This is the backbone of a lever-operated peristaltic pump head. Datum: shaft axis at the rear mounting face; x sideways, y up, z forward, in mm.
- Drive: spacers, 8.1 over corners, enter 5 deep at (±31.75, −12.7) and locate the head. M4 screws reach them from the front.
- Rotor: bearing 12×21×5, z 9.5–14.5; disc 39 across, z 16–18.
- Track block, lifting 16: ribs at x ±36.5–39.5, y 5–46, reaching back to z 12; bushes 5.5 across at (±30, 17/32).
- Cam: 28 across, z 9.7–17.7, y 46.5, moving 8 either way.
- Front cover: from z 29, screws at (±23, −21), 6.5 spigots 2 long round the M4 screws. Another cover closes the back.
- Tube: 11.2 across, z 29, leaving 15° downward through (±33.3, −1.2). On each side a sprung retainer in the track block, its stem 5 wide at x ±39, presses it down.

The tube pushes rotor and block apart with 150 N. Spilt media, ethanol. 3,000 a year.

Rotor, cam and slide must keep their places under 150 N, in a part full of recesses. Milling 3,000 of these a year would be slow, so I mould it in PPS with 40% glass, which is stiff and stands ethanol. Walls and deck are 2.5 mm, hollow from behind.

Only the bearing's seat is bored afterwards, to 20.99 mm for a light press. It takes half the push: 75 / (21 × 5) = 0.7 MPa. The disc runs in a 40 mm well, 0.5 mm clear all round.

Two grooves guide the block's ribs with 0.1 mm a side. Over 41 mm that allows about 0.3° of tilt. The cam's recess is 28.3 mm high at its mouth and long enough for 8 mm each way, so turning the cam can only move the block up or down.

The spacers' sockets are 8.3 mm with flared mouths. The joint to the front cover lies on the tube's middle plane, so each moulding forms one flank of the tube's vees without a slide. A notch at the bottom drains a split tube.

The part in CadQuery (millimetres):

```python
"""Head body."""

import cadquery as cq
from math import cos, radians, sin, sqrt, tan

DRAFT = 0.6
BOTH = (1, -1)
SPACER_IN = 5
SPACER_SEAT = 8.3
HALF, BELLY, BELLY_R, SHELL = 44, 30.5, 22, 2.5
CROWN = [(HALF, 46), (39.5, 55.5), (32.5, 62.5), (0, 69.5)]
DECK = 18
TUBE_Z = 29
MOUNT_HOLES = [(a * 31.75, -12.7) for a in BOTH]
FRONT_SCREWS = [(a * 23, -21) for a in BOTH]
SPIGOT_DEPTH = 2
MOUNT_BOSS = 12
LID_T = 2
GUIDE_X, GUIDE_Y, GUIDE_Z, GUIDE_PLAY = (36.5, 39.5), (5, 46), 12, 0.1  # the block's ribs and their grooves, which run out at the shoulders
SLIDES_AT, SLIDE_W = [(a * 30, y) for a in BOTH for y in (17, 32)], 6
TUBE_D = 11.2
TRACK_R, WRAP, FLARE_R, EXIT = 26.5, 60, 25, 15  # the tube takes up the play, and the gap is then 3.9, or 0.8 of its two walls
LEVER_Y = 38.5
CAM_D = 28
CAM_Z = 9.7
THROW = 8
PAST_CENTRE = 5
CAM_PLAY = 0.3
CAM_AT = (THROW * sin(radians(PAST_CENTRE)), LEVER_Y + THROW * cos(radians(PAST_CENTRE)))
STEM_X = 39
STEM_W = 5
SEAT_DROP, VEE_T, BITE = 7.6, 2, 0.4  # the tube lies in two vees, and the retainer's teeth press it down between them
BEARINGS_Z = (9.5, 43.5)
BEARING_D = 21
DISC_D = 39
DISCS_Z = (16, 40)
WELL_PLAY = 0.5
PRESS = 0.02
BEARING_SEAT_D = BEARING_D - PRESS / 2


def at(z):
    """A level workplane at height z."""
    return cq.Workplane("XY", origin=(0, 0, z))


def pins(places, d, z0, z1, taper=DRAFT):
    """Round bosses or holes, d across at z0."""
    return at(z0).pushPoints(places).circle(d / 2).extrude(z1 - z0, taper=taper)


def crown(z, inset=0):
    """Outline of the head's body, and of the block above the track."""
    side, shoulder, peak, top = CROWN
    outline = (
        at(z)
        .moveTo(*side)
        .lineTo(HALF, BELLY_R - BELLY)
        .radiusArc((HALF - BELLY_R, -BELLY), BELLY_R)
        .lineTo(BELLY_R - HALF, -BELLY)
        .radiusArc((-HALF, BELLY_R - BELLY), BELLY_R)
        .lineTo(-side[0], side[1])
        .radiusArc((-shoulder[0], shoulder[1]), 13)
        .radiusArc((-peak[0], peak[1]), -13)
        .threePointArc(top, peak)
        .radiusArc(shoulder, -13)
        .radiusArc(side, 13)
        .close()
    )
    return outline.offset2D(-inset, "intersection") if inset else outline


def tube_run(rise=0):
    """Where the tube's middle line, raised by rise, leaves its flare on the right and runs straight."""
    reach, bend = TRACK_R - TUBE_D / 2 + FLARE_R, FLARE_R - rise
    return (
        reach * sin(radians(WRAP)) - bend * sin(radians(EXIT)),
        reach * cos(radians(WRAP)) - bend * cos(radians(EXIT)),
    )


def tube_y(x, rise=0):
    """Height of that straight run at x."""
    x0, y0 = tube_run(rise)
    return y0 - (x - x0) * tan(radians(EXIT))


def patch(z, x0, x1, y0, y1):
    """A rectangle on the right of the head, and its twin on the left."""
    return at(z).pushPoints([(a * (x0 + x1) / 2, (y0 + y1) / 2) for a in BOTH]).rect(x1 - x0, y1 - y0)


def belly(inset, eave, ridge):
    """Outline of the head's round belly, closed by a low roof."""
    half, r = HALF - inset, BELLY_R - inset
    return (
        at(DECK)
        .moveTo(half, eave)
        .lineTo(half, BELLY_R - BELLY)
        .radiusArc((HALF - BELLY_R, inset - BELLY), r)
        .lineTo(BELLY_R - HALF, inset - BELLY)
        .radiusArc((-half, BELLY_R - BELLY), r)
        .lineTo(-half, eave)
        .lineTo(0, ridge)
        .close()
    )


def trough(inset):
    """The wall under the rotor, with the tube's two seats and the ribs that its vees are cut in."""
    height = TUBE_Z - DECK
    inner = HALF - inset - SHELL
    wall = (
        belly(inset, tube_y(HALF - inset), tube_y(0)).extrude(height, taper=DRAFT)
        .cut(belly(inset + SHELL, 10, 20).extrude(height, taper=-DRAFT))
        .cut(patch(DECK, inner - 3.3, inner, -12.5, 10).extrude(height, taper=-DRAFT))
    )

    # the seat runs from the mount's boss into the wall
    x0, x1 = MOUNT_HOLES[0][0], inner + 0.7
    low, high = -SEAT_DROP - SHELL, -SEAT_DROP
    seat = (
        at(DECK)
        .polyline([(x0, tube_y(x0, low)), (x1, tube_y(x1, low)), (x1, tube_y(x1, high)), (x0, tube_y(x0, high))])
        .close()
        .extrude(height, taper=DRAFT)
    )
    right = STEM_X - STEM_W / 2 - 0.5
    left = right - VEE_T
    rib = (
        at(DECK)
        .polyline([(left, -11), (right, -11), (right, tube_y(right)), (left, tube_y(left))])
        .close()
        .extrude(height, taper=DRAFT)
    )
    seats = seat.union(rib)
    return (
        wall.union(seats)
        .union(seats.mirror("YZ"))
        .union(pins(MOUNT_HOLES, 9, DECK, TUBE_Z))
    )


def vees():
    """Right-angled grooves along the tube, on both sides; body and front each make one flank."""
    x, y = tube_run()
    along = cq.Plane(
        origin=(x, y, TUBE_Z),
        xDir=(0, 0, 1),
        normal=(cos(radians(EXIT)), -sin(radians(EXIT)), 0),
    )
    groove = cq.Workplane(along).polygon(4, (TUBE_D - 2 * BITE) * sqrt(2)).extrude(14)
    return groove, groove.mirror("YZ")


stock = 0

back, cam_y, well = DECK - SHELL, CAM_AT[1] + 0.05 - CAM_PLAY / 2, DISCS_Z[0] - WELL_PLAY - 0.2
left, right, low = GUIDE_X[0] - GUIDE_PLAY, GUIDE_X[1] + GUIDE_PLAY, GUIDE_Y[0] - 1

body = (
    crown(0).extrude(DECK, taper=DRAFT)
    .cut(crown(0, SHELL).extrude(back, taper=DRAFT))
    .cut(crown(0, SHELL / 2).extrude(LID_T, taper=DRAFT))
    .union(trough(0.2))
)
for groove in vees():
    body = body.cut(groove)

body = (
    body.union(pins(MOUNT_HOLES, MOUNT_BOSS, back, 0))
    .union(pins(FRONT_SCREWS, 6.5, DECK, TUBE_Z))
    .union(pins([(0, 0)], DISC_D + 2 * (WELL_PLAY + SHELL), back, well - SHELL))
    .union(pins([(0, 0)], BEARING_D + 2 * SHELL, back, BEARINGS_Z[0] - SHELL))
    .cut(pins([(0, 0)], DISC_D + 2 * WELL_PLAY, well, DECK, -DRAFT))
)


def recess(wall, z):
    """The cam's recess, or the wall around it, from z down."""
    d = CAM_D + CAM_PLAY + 2 * wall
    return (
        at(z)
        .center(0, cam_y)
        .slot2D(2 * THROW + 0.6 + d, d)
        .extrude(CAM_Z - CAM_PLAY - wall - z, taper=DRAFT)
    )


body = body.union(recess(SHELL, back)).cut(recess(0, DECK))

guide_floor = GUIDE_Z - SHELL
guides = (
    patch(back, left - 1.9, HALF, low - SHELL, CROWN[-1][1])
    .extrude(guide_floor - back, taper=DRAFT)
    .intersect(crown(guide_floor, SHELL / 2).extrude(back - guide_floor))
)
body = body.union(guides).cut(
    patch(DECK, left, right, low, CROWN[-1][1]).extrude(GUIDE_Z - 0.3 - DECK, taper=DRAFT)
)

# for the slide bushes, and two drains from the hollow back
(x, low), (_, high) = SLIDES_AT[:2]
slot_y = (low + high) / 2 + THROW
slots = (
    at(DECK)
    .pushPoints([(a * x, slot_y) for a in BOTH])
    .slot2D(2 * (slot_y - low + 0.5) + SLIDE_W, SLIDE_W, 90)
    .extrude(-SHELL)
)
body = body.cut(slots).cut(pins([(a * 14, 4.9 - BELLY) for a in BOTH], 4, DECK, back, 0))

body = (
    body.cut(pins([(0, 0)], BEARING_SEAT_D - 2 * stock, DECK, BEARINGS_Z[0], 0))
    .cut(pins([(0, 0)], 18, DECK, 0, 0))
    .cut(pins(MOUNT_HOLES, 5, 0, TUBE_Z))
    .cut(pins(MOUNT_HOLES, SPACER_SEAT, 0, SPACER_IN))
    .cut(pins(MOUNT_HOLES, SPACER_SEAT + 1.5, 0, 1.5, 30))
    .cut(pins(MOUNT_HOLES, 6.7, TUBE_Z, TUBE_Z - SPIGOT_DEPTH - 0.2, 0))
)

# drains the head if the tube splits
drain = at(TUBE_Z).center(0, -BELLY).rect(8, 4 * SHELL).extrude(-SPIGOT_DEPTH - 0.2)
body = body.cut(drain).cut(pins(FRONT_SCREWS, 3.4, back, TUBE_Z))

result = body
```
